Rear half of the round case of a badge reel worn on clothing. Datum: case axis and seam plane; the cord leaves downwards.

- Front shell: 32 mm across at the seam. Its lip is 30 mm outside and 1 mm high, with a 6.1 mm break at the bottom. The shells must not turn on each other.
- A post ends 3.35 mm behind the seam. It takes a 2 mm screw, 1 mm above the axis, with a 4 x 0.5 mm head.
- Spool: 27.4 mm across, back face 3.0 mm behind the seam; allow 0.15 mm float.
- Grommet, half in each shell: 2.8 mm across, from 14.1 to 17.6 mm below the axis; collar 3.8 x 0.8 mm, centred at 15.85.
- A stopper butts on a 6 mm round neck ending at 17.2 mm.
- Steel clip under the screw: leg 10 x 0.5 mm, from 3.5 mm below the screw to 10 mm above, then folding back at 2.5 mm radius. It must not turn, and cloth must slide past leg and screw head.
- Depth behind the seam: up to 7 mm.
- 500,000 a year.

The shell has to locate five neighbours and still come cheaply from a mould, so everything is shaped to draw along the case axis. It is an ABS cup 5.4 mm deep with a 2 mm back and 1.9 mm side walls, halved at the seam to make room for the lip.

A rebate of 30.1 mm takes the lip with 0.05 mm a side. It stops at the port, where a 6 mm wide block stays and fills the lip's break; that keys the shells.

The clip's seat is 10.3 mm wide, so its sides hold the leg square. It is 1 mm deep, the sum of leg and screw head, so cloth meets nothing proud. That leaves 1 mm of floor under the clip.

Inside, a thrust ring from 24 to 26 mm across stands 3.15 mm behind the seam and gives the spool its float. The half neck has a 2.9 mm channel and a 3.9 x 0.9 mm groove that traps the collar.

The pin gate sits in a dimple 0.6 mm deep, behind the clip's long leg, so its vestige doesn't catch cloth.

The model, in OpenSCAD:

```openscad
// Back shell.

$fn = 96;

CASE_D = 32;
EDGE_R = 1;
NECK_D = 6;
NECK_END = 17.2;
NECK_R = 0.3;
SHELL_H = 5.4;
FLOOR = 3.4;
ROOM_D = 28.2;
DRAFT = 1;
ROOT_R = 0.3;
PLAY = 0.1;  // lip and grommet have PLAY, the clip has FIT
FIT = 0.3;
LIP_D = 30;
LIP_H = 1;
THRUST_D = 26;  // rings that the spool runs between
RING_W = 1;
END_FLOAT = 0.3;
DIMPLE_AT = -5.4;  // the back shell's gate lies sunk under the clip
DIMPLE_MOUTH = 2.8;
DIMPLE_FLOOR = 1.6;
DIMPLE_DEEP = 0.6;
SCREW_AT = 1;
GROMMET_D = 2.8;
NOSE = 0.4;
COLLAR_D = 3.8;
COLLAR_L = 0.8;
GROMMET_L = NECK_END + NOSE - ROOM_D / 2;
GROMMET_AT = (ROOM_D + GROMMET_L) / 2;
SPOOL_W = 6;
SCREW_HOLE = 2.2;
HEAD_H = 0.5;
CLIP_W = 10;
CLIP_T = 0.5;
CLIP_R = 2.5;  // the radius is at mid-thickness
CLIP_FOOT = 3.5;
CLIP_TOP = 10;
SEAT_DEEP = CLIP_T + HEAD_H;

eps = 0.01;
arc_steps = 24;

// A disc from z = 0 down to -h, narrowing by DRAFT, with its lower edge rounded.
// A cutter carries its sides on above z = 0 by over.
module drafted_disc(d, h, r, over = 0) {
    low_r = d / 2 - h * tan(DRAFT);
    arc_x = low_r - r * tan((90 - DRAFT) / 2);
    rotate_extrude()
        polygon(concat(
            [[0, over], [0, -h]],
            [for (i = [0 : arc_steps])
                let (a = -90 + (90 - DRAFT) * i / arc_steps)
                [arc_x + r * cos(a), -h + r + r * sin(a)]],
            [[d / 2 + over * tan(DRAFT), over]]
        ));
}

// The lower half of the neck, with its outer end rounded.
module neck() {
    l = NECK_END - ROOM_D / 2;
    translate([0, -ROOM_D / 2, 0])
        rotate([90, 0, 0])
        rotate(180)
        rotate_extrude(angle = 180)
            polygon(concat(
                [[0, 0], [NECK_D / 2, 0]],
                [for (i = [0 : arc_steps])
                    let (a = 90 * i / arc_steps)
                    [NECK_D / 2 - NECK_R + NECK_R * cos(a), l - NECK_R + NECK_R * sin(a)]],
                [[0, l]]
            ));
}

// The cup that both shells start from, open toward +Z, with its half of the neck.
module shell_cup() {
    difference() {
        union() {
            difference() {
                union() {
                    drafted_disc(CASE_D, SHELL_H, EDGE_R);
                    neck();
                }
                drafted_disc(ROOM_D, FLOOR, ROOT_R, over = eps);
            }
            // thrust ring
            translate([0, 0, -FLOOR - eps])
                linear_extrude(FLOOR - (SPOOL_W + END_FLOAT) / 2 + eps)
                difference() {
                    circle(d = THRUST_D);
                    circle(r = THRUST_D / 2 - RING_W);
                }
        }
        // the grommet's seat
        translate([0, -GROMMET_AT, 0])
            rotate([90, 0, 0]) {
                cylinder(d = GROMMET_D + PLAY, h = 2 * GROMMET_L, center = true);
                cylinder(d = COLLAR_D + PLAY, h = COLLAR_L + PLAY, center = true);
            }
    }
}

// rebate for the lip; what stays at the port keys the shells against turning
module rebate() {
    translate([0, 0, -LIP_H - FIT])
        linear_extrude(LIP_H + FIT + eps)
        difference() {
            circle(d = LIP_D + PLAY);
            translate([0, -LIP_D / 2])
                square(NECK_D, center = true);
        }
}

// the clip's seat, whose sides keep it from turning
module clip_seat() {
    r = 2 * ROOT_R;
    translate([0, SCREW_AT - CLIP_FOOT - FIT, -SHELL_H - eps])
        linear_extrude(SEAT_DEEP + eps)
        offset(r = r)
        offset(delta = -r)
        translate([-(CLIP_W + FIT) / 2, 0])
            square([CLIP_W + FIT, CLIP_FOOT + CLIP_TOP + CLIP_R + FIT]);
}

module screw_hole() {
    translate([0, SCREW_AT, -SHELL_H - eps])
        cylinder(d = SCREW_HOLE, h = SHELL_H + 2 * eps);
}

// the gate's dimple
module dimple() {
    flare = eps * (DIMPLE_MOUTH - DIMPLE_FLOOR) / DIMPLE_DEEP;
    translate([0, DIMPLE_AT, -SHELL_H - eps])
        cylinder(d1 = DIMPLE_MOUTH + flare, d2 = DIMPLE_FLOOR, h = DIMPLE_DEEP + eps);
}

difference() {
    shell_cup();
    rebate();
    clip_seat();
    screw_hole();
    dimple();
}
```
